A syringe pump's plastic barrel lies level above a base plate and is gripped round a groove by a two-part clamp. This is the lower part, which also fixes the pump's height.

Datum: the base's top face and the barrel's axis, 22 mm above it.
- Barrel: 30 mm outside, with a groove 27 mm across and 12 mm wide.
- Base: two countersunk holes under the groove's middle, 15 mm to each side of the axis. M3 screws stand 6 mm out of them.
- Upper clamp half: same width of seat. It is pulled down by two M3 screws, 18 mm to each side, that reach 6 mm below the axis. The two halves are to close on each other with a set squeeze of 0.2 mm.
- A cover's wall stands 24.5 mm from the axis at one side.
- Load: 85 N along the barrel, either way.
- 200 wanted each year.

The load runs along the barrel, so the groove's walls must carry it and not friction. The saddle is 11.8 mm thick and fits the 12 mm groove with 0.2 mm of play.

Its seat is a half bore of 27 mm, the groove's own size, and the top face stops 0.1 mm below the axis. With as much missing from the other half, the screws close a gap of 0.2 mm and then meet metal. The squeeze on the plastic is thus set by the parts and not by the fitter.

At 46 mm wide there are 3 mm of wall between each upper thread and the bore. Under the bore 8.5 mm remain. The 85 N act 22 mm above the base and try to tip the block over its edge: 1870 N mm / 5.9 mm = 317 N, shared by two M3 screws from below. Milled from 6061, outline and seat in one set-up, and anodised.

The model, in CadQuery:

```python
"""Pump saddle.

x runs along the barrel, z up. The base's top face is at z = 29, the barrel's axis at y = 26, z = 51, and the groove's middle at x = 122.
"""

import math
import cadquery as cq

PITCH = {3: 0.5}
TAP_DRILL = {3: 2.5}
PUMP_BASE_TOP = 29
BARREL_Y = 26
PUMP_Z = 51
CLAMP_SEAT_X, CLAMP_SEAT_D, CLAMP_HALF, CLAMP_GAP = (116, 128), 27, 23, 0.2  # the screws close the gap, which sets the squeeze


def pair(middle, spacing):
    return middle - spacing / 2, middle + spacing / 2


def threaded(d, length, grip):
    """A screw's blind hole, up from the origin, that ends in a drill's point of 140 degrees."""
    depth = length - grip + 1.5 * PITCH[d]
    drill_r = TAP_DRILL[d] / 2
    drill_depth = depth + 2 * PITCH[d]
    tip = drill_depth + drill_r * math.tan(math.radians(20))
    return (
        cq.Workplane("XZ")
        .polyline([(0, 0), (d / 2, 0), (d / 2, depth), (drill_r, depth), (drill_r, drill_depth), (0, tip)])
        .close()
        .revolve(360, (0, 0), (0, 1))
    )


xs = (CLAMP_SEAT_X[0] + 0.1, CLAMP_SEAT_X[1] - 0.1)
middle_x = sum(CLAMP_SEAT_X) / 2
top = PUMP_Z - CLAMP_GAP / 2

# Half of the split clamp that squeezes the barrel in its groove.
saddle = (
    cq.Workplane("XY", origin=(middle_x, BARREL_Y, PUMP_BASE_TOP))
    .box(xs[1] - xs[0], 2 * CLAMP_HALF, top - PUMP_BASE_TOP, centered=(True, True, False))
)
barrel = (
    cq.Workplane("YZ", origin=(xs[0], BARREL_Y, PUMP_Z))
    .circle(CLAMP_SEAT_D / 2)
    .extrude(xs[1] - xs[0])
)
saddle = saddle.cut(barrel)

saddle_hole = threaded(3, 12, 6)
for y in pair(BARREL_Y, 30):
    saddle = saddle.cut(saddle_hole.translate((middle_x, y, PUMP_BASE_TOP)))

cap_hole = threaded(3, 16, 10).rotate((0, 0, 0), (1, 0, 0), 180)
for y in pair(BARREL_Y, 36):
    saddle = saddle.cut(cap_hole.translate((middle_x, y, top)))

result = saddle
```
